- 2,000 a year, in lots of one or two hundred, for an undriven conveyor roller. This part is the tread that the belt runs on.
- Positions are from the roller's axis and mid-length.
- It sits on a primed aluminium tube, 48 mm across, with ends at ±115 mm. The tube has ten grooves, 3 mm wide and 0.5 mm deep, centred at ±10, ±30, ±50, ±70 and ±90 mm.
- Each end of the tube has a finished bearing seat, 41.97 mm across and 12 mm deep, which must stay clean.
- The belt runs 30 mm from the axis, within 0.1 mm. It is 200 mm wide and wanders 10 mm either way.
- Run-out to the bearing seats: 0.1 mm at most.
- The belt presses with up to 2,000 N, spread along the tread, pushes endwise with 100 N and runs at up to 2 m/s.
- -10 to 60 °C, dry, with cardboard dust. No marks on belt or cartons.

A tread that grips, wears slowly and leaves no marks points to polyurethane; 90 Shore A limits flattening and heat. Heating at 2 m/s still needs a test.

It is poured round the primed tube in an open mould, which suits small lots better than an injection tool. The resin fills the grooves and forms ten ribs. If the bond weakened, they would carry the endwise 100 N over 10 × 3 × π × 48 = 4,500 mm², only 0.02 MPa.

Between the 48 mm tube and the 60 mm tread the wall is 6 mm. The casting is poured oversize, then turned on a mandrel held in the bearing seats, so the tread follows the seats and not the mould. Sleeves on the mandrel keep resin out of them.

The cover ends flush with the tube. Chamfers of 0.5 mm keep its edges from tearing and leave 229 mm of tread for the belt's 220 mm sweep.

CAD program (FreeCAD, mm):

```python
"""Cover. Tread of 90 Shore A polyurethane, cast on the grooved and primed core."""

import FreeCAD as App
import Part
from FreeCAD import Vector

ROLLER_D = 60
LENGTH = 230
COVER_CHAMFER = 0.5
CORE_D = 48
GROOVES = 10  # key the cover against side thrust, between the seats
GROOVE_PITCH = 20
GROOVE_W = 3
GROOVE_D = 47


def make_core():
    """Solid envelope of the core, with shallow grooves under the cover."""
    core = Part.makeCylinder(CORE_D / 2, LENGTH, Vector(0, 0, -LENGTH / 2))
    grooves = []
    for i in range(GROOVES):
        z = (i - (GROOVES - 1) / 2) * GROOVE_PITCH
        base = Vector(0, 0, z - GROOVE_W / 2)
        ring = Part.makeCylinder(ROLLER_D / 2, GROOVE_W, base)
        grooves.append(ring.cut(Part.makeCylinder(GROOVE_D / 2, GROOVE_W, base)))
    return core.cut(Part.makeCompound(grooves))


cover = Part.makeCylinder(ROLLER_D / 2, LENGTH, Vector(0, 0, -LENGTH / 2))
rims = [e for e in cover.Edges if isinstance(e.Curve, Part.Circle)]
cover = cover.makeChamfer(COVER_CHAMFER, rims)
cover = cover.cut(make_core())

result = cover
Part.show(result)
```
